A suspension arm swings on a shaft at each side of the rover, and this part closes the outer end of the bearing housing. It has to hold the outer bearing ring in place and carry the shaft seal.

Measure from the housing's end face, which is 66 mm across and flush with a 20 × 42 × 12 bearing. Four M4 threads lie behind that face on a 57 mm circle, in a plate where the housing has 0.13 mm of play all round. The shaft is 26 mm across where it leaves the bearing, and the seal is 26 × 34 × 4. A hub that swings with the shaft begins 6 mm out from the face and passes over the upper screw heads.

Thrust along the shaft reaches about 160 N, when a wheel pushes sideways against a stone. Motion is slow, 21° one way and 15.4° the other, in blowing sand. We need four a year.

Only 6 mm is free under the swinging hub, and that sets the heights. The flange is 2 mm thick; an M4 button head adds 2.2 mm and still leaves 1.8 mm. The seal needs 4 mm and a shoulder to stop on, so a 42 mm boss rises to 5 mm in the middle. The remaining 1 mm gap to the hub keeps coarse grit off the lip.

The part is turned from 6061. Rim, boss and 34 mm seal seat are cut in one chucking, so they run true to each other; then the back is faced. The 1 mm shoulder has a 31 mm bore, 2.5 mm clear of the shaft all round, and the flat back stops the 42 mm outer ring. Ring and housing are flush, so the ring is kept in but not clamped.

The flange matches the housing's 66 mm. Four 4.5 mm holes on the 57 mm circle take the screws, which hold far more than 160 N. They don't centre the part: it can sit 0.25 mm off the threads, and with the housing's own 0.13 mm the seal can be 0.38 mm off the shaft. So line up the two 66 mm rims with a straightedge before tightening, and do it before the shaft goes in, since the hub then covers the upper screws.

The model, in CadQuery:

```python
"""Pivot retainer. It keeps the outer bearing ring in and holds the lip seal; its boss leaves a gap of 1 to the hub."""

import cadquery as cq

CLEAR = {3: 3.4, 4: 4.5, 5: 5.5, 6: 6.6, 8: 9, 10: 11}  # ISO 273 clearance holes
EDGE = 0.4  # lead-in chamfer of bores, spigots and shaft ends
BARREL_FLANGE_D = 66
BARREL_PCD = 57
RETAINER_T = 2
PIVOT_SEAL, RETAINER_BOSS_D, RETAINER_LIP = (26, 34, 4), 42, (31, 1)  # seal G 26 x 34 x 4, and the shoulder that it stops on

RETAINER_H = RETAINER_LIP[1] + PIVOT_SEAL[2]

result = (
    cq.Workplane("XY")
    .circle(BARREL_FLANGE_D / 2)
    .extrude(RETAINER_T)
    .faces("|Z")
    .edges()
    .chamfer(EDGE)
    .faces(">Z")
    .workplane()
    .circle(RETAINER_BOSS_D / 2)
    .extrude(RETAINER_H - RETAINER_T)
    .faces(">Z")
    .workplane()
    .hole(PIVOT_SEAL[1], PIVOT_SEAL[2])
    .faces(">Z")
    .edges()
    .chamfer(EDGE)
    .faces(">Z")
    .workplane()
    .hole(RETAINER_LIP[0])
    .faces(">Z")
    .workplane()
    .polarArray(BARREL_PCD / 2, 45, 360, 4)
    .hole(CLEAR[4])
)
```
